Design a ring that shades a sensor's 30 mm dome from the sun all day. The datum is the ring's centre; its axis is parallel to the earth's and passes through the detector. The ring is slid along it to follow the sun's declination, ±23.4 degrees.

It may hide at most 12 degrees of sky, varying by no more than 1 degree over the year, and must shade the whole dome for two days between settings. Outside diameter: 600 mm at most. Two bars inside it reach out to radius 237.2 mm.

Two brackets hold it, with 4 mm rivets at 4, 22, 158 and 176 degrees. At each angle one rivet goes through the inner wall, 7 mm above mid-height, and one upwards through the lower edge at radius 250. Wind load is 45 N. It must not reflect light. 200 a year, with little money for tools.

The bars set the inside radius at 238 mm. Two days of declination move the shadow 3.3 mm; with the 15 mm half dome and 1.1 mm for the sun's disc, that asks 19.4 mm a side. I take 22, so the ring is 44 mm wide and, with its inner edges rounded, hides 10.4 degrees.

A flat band would drop to 9.0 degrees at the solstices. Two outward rims, to 516 mm outside diameter, keep it at 9.9, stiffen the hoop and give the lower rivets a face.

The section is a 2 mm channel in 6063-T6. One simple extrusion die is affordable, where a mould is not. The length is rolled to a hoop in its hard temper: the rim's edge stretches about 6 percent, and no oven is needed afterwards. The butt weld goes between the rivets at 4 and 22 degrees, so that a bracket bridges it. A strip of 2.5 mm aluminium, 28 mm along the seam and 12 mm across it, lies behind it in the channel, carries its root and is welded on, sealed all round. The butt weld is dressed flush, the eight holes are drilled in a jig, and the ring is black anodised last.

The part in OpenSCAD (millimetres):

```openscad
// Shadow ring. A channel rolled to a hoop; its butt weld is dressed flush.

$fn = 96;
RING_FN = 360;
CORNER_STEPS = 12;
TIP_STEPS = 4;
eps = 0.1;

RING_ID = 476;
RING_OD = 516;
RING_W = 44;
WALL = 2;
RING_CORNER_R = 2;
RIM_TIP_R = 0.5;
SHEET = 2.5;  // the brackets' gauge
RIVET_HOLE = 4.2;  // at the blind end
RIVET_PLAY_HOLE = 4.5;  // under the head
RIVET_ANGLES = [4, 22];
WALL_RIVET_Z = 7;
RIM_RIVET_R = 250;
FOOT_END = 11;
FOOT_R = sqrt(pow(RING_ID / 2, 2) - pow(FOOT_END, 2));  // a bracket's flat foot, inside the wall, is a chord of the ring
WALL_GRIP = RING_ID / 2 + WALL - FOOT_R + SHEET;
RIM_GRIP = WALL + SHEET;

function arc(centre, r, from, to, steps) = [
    for (i = [0 : steps])
        let (a = from + (to - from) * i / steps)
        centre + r * [cos(a), sin(a)]
];

// X is the radius.
module ring_section() {
    inner = RING_ID / 2;
    outer = RING_OD / 2;
    half = RING_W / 2;
    corner = RING_CORNER_R + WALL;
    tip = RIM_TIP_R;

    polygon(concat(
        arc([inner + corner, half - corner], corner, 180, 90, CORNER_STEPS),
        arc([outer - tip, half - tip], tip, 90, 0, TIP_STEPS),
        arc([outer - tip, half - WALL + tip], tip, 0, -90, TIP_STEPS),
        arc([inner + corner, half - corner], RING_CORNER_R, 90, 180, CORNER_STEPS),
        arc([inner + corner, -half + corner], RING_CORNER_R, 180, 270, CORNER_STEPS),
        arc([outer - tip, -half + WALL - tip], tip, 90, 0, TIP_STEPS),
        arc([outer - tip, -half + tip], tip, 0, -90, TIP_STEPS),
        arc([inner + corner, -half + corner], corner, 270, 180, CORNER_STEPS)
    ));
}

// A bracket's wall rivet has its head on the ring's outside.
module wall_hole() {
    translate([RING_ID / 2 + WALL + eps, 0, WALL_RIVET_Z])
        rotate([0, -90, 0])
            cylinder(d = RIVET_PLAY_HOLE, h = WALL_GRIP + eps);
}

// A bracket's rim rivet has its head under the bracket's tab, which lies below the ring's lower edge.
module rim_hole() {
    translate([RIM_RIVET_R, 0, -RING_W / 2 - SHEET])
        cylinder(d = RIVET_HOLE, h = RIM_GRIP + eps);
}

difference() {
    rotate_extrude($fn = RING_FN) ring_section();

    for (hand = [1, -1])  // 1 on the right, -1 on the left
        for (angle = RIVET_ANGLES)
            rotate([0, 0, 90 - hand * (90 - angle)]) {
                wall_hole();
                rim_hole();
            }
}
```
